A tiny hot-air engine has barely 0.5 N mm of torque to spend, so its crankshaft runs on points, and this piece is the fixed seat for one of them. It goes into a reamed 3.5 mm hole in a 1.5 mm stainless bracket, whose eye is 6.4 mm across. The shaft's end is a 45° cone on a 2.5 mm shank, rounded to R0.3; its tip lies 0.7 mm inward of the bracket's outer face and needs 0.1 mm of end float here. It turns at up to 250 rpm, dry or with graphite, under 0.2 N, and a knock on the wheel adds about 1.7 N across and 3 N outward. Quantity: 30,000 a year.

A point on a cone bears on a very small area, so the cup is 420 stainless, hardened to 52 HRC and barrel polished. It is headed with its cone already formed.

The seat is a 60° cone, wider than the shaft's 45°, so only the rounded tip touches, at a radius of 0.26 mm. That short lever keeps friction low. The cone's bottom is rounded to R0.2, smaller than the tip, so the tip rests on the flanks.

At 1.9 mm deep, the cone takes in 1.7 mm of the point, which has to climb out before a knock can free the shaft. There is 0.5 mm of metal behind it.

The shank is ground to 3.52 mm for a press fit. A flange of 5.5 × 0.9 mm sits on the bracket's inner face, so outward thrust pushes the cup home.

The part in CadQuery (millimetres):

```python
"""Pivot cup."""

from math import cos, radians, sin, tan
import cadquery as cq

BRACKET_T = 1.5
CUP_D, CUP_FLANGE_D, CUP_FLANGE_T = 3.5, 5.5, 0.9
CUP_DEPTH, CUP_ANGLE, CUP_R = 1.9, 60, 0.2              # conical seat
TIGHT = 0.02
BREAK = 0.2
CUP_L = BRACKET_T + CUP_FLANGE_T


def turned(profile):
    """A half section of (r, z) corners, revolved about z."""
    return cq.Workplane("XZ").polyline(profile).close().revolve(360, (0, 0, 0), (0, 1, 0))


def point_length(d, angle, r):
    return d / 2 / tan(radians(angle / 2)) - r * (1 / sin(radians(angle / 2)) - 1)


def point(d, angle, r):
    """A cone that stands on its tip, which is rounded to r, and widens to d."""
    length = point_length(d, angle, r)
    end = radians(angle / 2)
    mid = radians(45 + angle / 4)
    return (
        cq.Workplane("XZ")
        .moveTo(0, 0)
        .threePointArc((r * cos(mid), r - r * sin(mid)), (r * cos(end), r - r * sin(end)))
        .lineTo(d / 2, length)
        .lineTo(0, length)
        .close()
        .revolve(360, (0, 0, 0), (0, 1, 0))
    )


def cup_outline(d, travel=0):
    """From the shank's end to the flange's face; the bracket's outer face is z = 0."""
    shank, flange, back, face = d / 2, CUP_FLANGE_D / 2, BRACKET_T + travel, CUP_L + travel
    return [(0, -travel), (shank - BREAK, -travel), (shank, BREAK - travel), (shank, back), (flange, back),
            (flange, face - BREAK), (flange - BREAK, face), (0, face)]


d = CUP_D + TIGHT
travel = 0

seat = point(CUP_FLANGE_D, CUP_ANGLE, CUP_R).translate((0, 0, CUP_L + travel - CUP_DEPTH))

result = turned(cup_outline(d, travel)).cut(seat)
```
